A long boom with three lift rotors hangs under an aircraft's wing. This piece passes the boom's load into the wing's front spar; 80 are needed a year.

Take the boom's flat top plate as z = 0 and the boom's middle as y = 0. The plate is 8 mm thick. Two M12 bolts come up through it at y = ±45, 12.6 mm ahead of the spar's web. The web is flat, of moulded phenolic laminate, 3 mm thick and 180 mm high, with its middle at z = 133. It has three 9 mm holes at that height, at y = −22, 0 and 22. The wing's upper skin passes over at z = 221.

With the rear rotor stopped and the other two at full thrust, the boom pushes up with 31 kN. A hard landing pulls down with 6.5 kN. Damp air reaches the place.

Both the upward push and the downward pull must go from a horizontal plate into a thin vertical web. A plain block does this: 7075-T6 bar, 25 × 140 mm, sawn to 218 mm, so that it ends 3 mm below the skin. No machining is needed beyond the holes, and it is anodised against the damp.

The 25 mm thickness puts the M12 threads in the middle, with 6.5 mm of metal on each side, and leaves 0.1 mm for glue at the web. The threads are 28 mm deep, more than twice the bolt's diameter.

The glue carries the main load: 31 kN over 140 × 175 mm is 1.3 MPa. Three M8 threads right through the block take screws from behind the web, which hold the joint closed. They back the glue up only against the landing's 6.5 kN, which would press on the web's holes with 90 MPa. The 31 kN push would press with 430 MPa (31 kN over 3 × 8 × 3 mm), more than the laminate bears. So the glue must not fail, and each glued joint has to be loaded upward with 31 kN before its aircraft flies. The foot bears on the plate with about 10 MPa.

The part in CadQuery (millimetres):

```python
"""Inner front fitting."""

import math
import cadquery as cq

SKIN = 1.3
BOND = 0.1
INNER_Y = 1510
CREST, WEDGE, BOW = 0.33, 0.55, 2.03  # thickest point, start of the flat rear faces, curvature between them
TAPER = 2 * BOW * (WEDGE - CREST)
INCIDENCE = 4
UPPER_SHARE = 0.62
TAIL_HALF = 2
BOOM_SEAT = 145  # the wing keeps one section this far to each side of a boom's middle
AT_INNER = (4690, 2200, 1370, 0.15)


def half_thickness(row, s, share):
    """Height of one face above the chord, at the share s of the chord."""
    shape = 0.5 * math.sqrt(max(1 - (1 - s / CREST) ** 2, 0)) if s < CREST else 0.5 - BOW * (s - CREST) ** 2 if s < WEDGE else TAPER * (1 - s)
    return 2 * share * row[4] * row[3] * shape + TAIL_HALF * (2 * shape if s < CREST else 1)


def chord_z(row, x):
    return row[2] - (x - row[1]) * math.tan(math.radians(INCIDENCE))


def face_z(row, x, side, wall=0):
    """Height of the wing's upper (1) or lower (-1) face at x, moved in by a wall."""
    s = (x - row[1]) / row[3]
    full = half_thickness(row, CREST, UPPER_SHARE if side > 0 else 1 - UPPER_SHARE)
    high = half_thickness(row, s, UPPER_SHARE if side > 0 else 1 - UPPER_SHARE)
    return chord_z(row, x) + side * (high - wall * (high / full if s < CREST else 1))


def mid_height(row, x):
    return (face_z(row, x, 1) + face_z(row, x, -1)) / 2


PITCH = {8: 1.25, 12: 1.75}
FRONT_SPAR = 0.17  # share of the chord
BOOM_FITTING, SADDLE_Z = (25, 140), 2072  # along x and y; its underside
BOOM_ROW = (INNER_Y - BOOM_SEAT, *AT_INNER)
SADDLE_BOLT_Y = 45
FITTING_SCREWS = (-22, 0, 22)

web_x = BOOM_ROW[1] + FRONT_SPAR * BOOM_ROW[3]  # the flat outer face of the spar's web
fitting_x = web_x - (BOOM_FITTING[0] / 2 + BOND)
fitting_height = math.floor(face_z(BOOM_ROW, fitting_x - BOOM_FITTING[0] / 2, 1, SKIN + 3)) - SADDLE_Z
screw_z = mid_height(BOOM_ROW, web_x) - SADDLE_Z

# Blind tapped hole for a saddle bolt
bolt_d, depth = 12, 28
r = bolt_d / 2
core = r - PITCH[bolt_d] / 2
drill_depth = depth + 3 * PITCH[bolt_d]  # how deep the drill's full diameter goes
bolt_hole = (
    cq.Workplane("XZ")
    .polyline([(0, 0), (r, 0), (r, depth), (core, depth), (core, drill_depth), (0, drill_depth + 0.6 * core)])
    .close()
    .revolve(360, (0, 0), (0, 1))
)

# Tapped holes for the screws through the web
screw_holes = (
    cq.Workplane("YZ")
    .pushPoints([(y, screw_z) for y in FITTING_SCREWS])
    .circle(8 / 2)
    .extrude(BOOM_FITTING[0], both=True)
)

result = (
    cq.Workplane("XY")
    .box(*BOOM_FITTING, fitting_height, centered=(True, True, False))
    .cut(bolt_hole.translate((0, SADDLE_BOLT_Y, 0)))
    .cut(bolt_hole.translate((0, -SADDLE_BOLT_Y, 0)))
    .cut(screw_holes)
)
```
